Sixty of these are needed a year, two for each helicopter rotor, to turn a blade's grip about the blade's axis. The grip has a flat 19 mm from that axis with two M4 threads 54 and 70 mm from the mast's axis; the load enters at a control lever whose pivot must lie level with the mast's axis, so that it stays still when the blade flaps, and whose M3 shoulder screw seats on a face 30 mm from the blade's axis. The hub stands between, 21 mm to the side of the blade's axis, and the grip turns 12 degrees. With the servos stalled, the pivot sees 240 N square to the arm's length and to the screw; the lever's links bring it in 42 mm from the blade's axis.

The arm has to reach back 54 mm past the hub from its first screw and stay stiff, because any give there is lost blade pitch. 7075 plate, milled foot up, does this in one piece.

The arm is 5 mm thick and lies 25 to 30 mm from the blade's axis. Even with the grip turned 12 degrees, its inner edge stays about 2 mm off the hub. A foot 6 mm high fills the space down to the grip's flat, round both screws only.

The outline tapers from 13 mm at the screws to 10 mm at the pivot, as the bending moment does. The weakest place is where the foot begins: 240 × 47.5 = 11.4 N m on a section 12.6 × 5 mm gives 86 MPa. The links pull 14.5 mm outside the middle of the arm's thickness, so they also twist it: 240 × 14.5 = 3.5 N m adds 43 MPa of shear. Together that is 114 MPa at most, far below what 7075 bears. The screw holes are 4.5 mm, and the pivot's thread is M3.

With its screws alone, the arm could slip on the grip. Its holes are wider than the screws, so only friction would hold it, and with the servos stalled the screw nearer the hub would have to hold 240 × 70 / 16 = 1050 N. An M4 screw of class 8.8 clamps with about 4 kN and, at a friction of 0.15, holds 600 N. The pivot could then shift by 1.9 mm, over 2 degrees of blade pitch. The foot is therefore also bonded to the grip's flat, over its whole face, with toughened epoxy: the bond sees about 10 MPa, and such epoxy bears twice that. Arm and grip are black anodised, which epoxy may not hold on to, so both faces are first sanded bare and degreased. The screws press the foot down while the epoxy sets. From then on, arm and grip are replaced as a pair.

The model, in CadQuery:

```python
"""Pitch arm, bonded and screwed to the grip. Drawn flat: X along the blade, Z away from the grip."""

from math import acos, cos, pi, sin
import cadquery as cq

CLEAR = {3: 3.4, 4: 4.5, 5: 5.5, 6: 6.6, 8: 9, 10: 11}
ARM_HOLES, ARM_FOOT, ARM_V, LEVER_T = (54, 70), 19, 25, 5
TIP_R, EYE_R = 5, 6.5

near, far = ARM_HOLES
lean = acos((TIP_R - EYE_R) / near)  # where the sides touch the tip and the near eye
mid = (lean + pi / 2) / 2
tip_x, tip_y = TIP_R * cos(lean), TIP_R * sin(lean)
eye_x, eye_y = near + EYE_R * cos(lean), EYE_R * sin(lean)
mid_x, mid_y = near + EYE_R * cos(mid), EYE_R * sin(mid)

# A lever round its eyes: discs joined by their tangents
lever = (
    cq.Workplane("XY", origin=(0, 0, ARM_V))
    .moveTo(tip_x, tip_y)
    .lineTo(eye_x, eye_y)
    .threePointArc((mid_x, mid_y), (near, EYE_R))
    .lineTo(far, EYE_R)
    .threePointArc((far + EYE_R, 0), (far, -EYE_R))
    .lineTo(near, -EYE_R)
    .threePointArc((mid_x, -mid_y), (eye_x, -eye_y))
    .lineTo(tip_x, -tip_y)
    .threePointArc((-TIP_R, 0), (tip_x, tip_y))
    .close()
    .extrude(LEVER_T)
)

foot = (
    cq.Workplane("XY", origin=(0, 0, ARM_FOOT))
    .center((near + far) / 2, 0)
    .slot2D(far - near + 2 * EYE_R, 2 * EYE_R)
    .extrude(ARM_V - ARM_FOOT)
)

arm = (
    lever.union(foot)
    .faces(">Z")
    .workplane(origin=(0, 0, 0))
    .pushPoints([(u, 0) for u in ARM_HOLES])
    .hole(CLEAR[4])
    .faces(">Z")
    .workplane(origin=(0, 0, 0))
    .hole(3)
)

result = arm
```
